- Job: one long side of the base frame of a kiosk substation. It rests on a foundation of 2400 x 5000 mm, carries a side wall and the floors' edges, and closes one side of an oil sump.
- Datum: the kiosk's middle line, its front end and the foundation's top.
- The wall stands at height 100, from 1168 to 1200 mm off the middle line. The floor plates lie at the same height and end at 1166.
- Cross members butt against the inner side, 1150 off the middle line.
- The sump runs from 1425 to 3275 mm behind the front end and must be oil-tight.
- A transformer of 2300 kg, with its oil, stands evenly on two cross bearers, 1840 and 2660 from the front end.
- The wall has a doorway from 1447 to 3053, so it gives no help there while the kiosk hangs from a crane.
- Outdoors, on damp ground. 40 a year.

The part is a straight beam that also has to be a ledge and a tank wall. A stock channel of 100 x 50 x 5 in S235 does all three and needs only two saw cuts, at 5000 mm. It is painted after welding.

The flat back faces inward. Cross members butt squarely on it, and the sump's floor can be welded to a plain face. The flanges point outward: the lower one lies on the foundation, and the upper one carries 16 mm of floor, a gap of 2 and 32 mm of wall, which adds up to its 50.

The worst place is the doorway, with the kiosk on the crane. Each bearer brings 2300 x 9.81 / 4 = 5640 N, 393 mm from the doorway's edge. With a section modulus of 28,700 mm³, the channel alone sees 5640 x 393 / 28,700 = 77 MPa, well under the 235 at which S235 yields.

The part in FreeCAD (millimetres):

```python
"""Skid side, drawn on its back: x runs rearward from the middle of its length, y up from half its height, z outward from its inner face."""

import FreeCAD as App
import Part
from FreeCAD import Vector

LENGTH = 5000
SKID_H, SKID_FLANGE, SKID_WALL = 100, 50, 5


def block(xs, ys, zs):
    """A box between the given faces."""
    size = [b - a for a, b in (xs, ys, zs)]
    return Part.makeBox(*size, Vector(xs[0], ys[0], zs[0]))


def about(size, middle=0):
    """The two faces of a size about its middle."""
    return middle - size / 2, middle + size / 2


def channel(w, h, wall, length):
    """A channel along x, its back on z = 0."""
    outer = block(about(length), about(w), (0, h))
    inner = block(about(length), about(w - 2 * wall), (wall, h))
    return outer.cut(inner)


result = channel(SKID_H, SKID_FLANGE, SKID_WALL, LENGTH).removeSplitter()
Part.show(result)
```
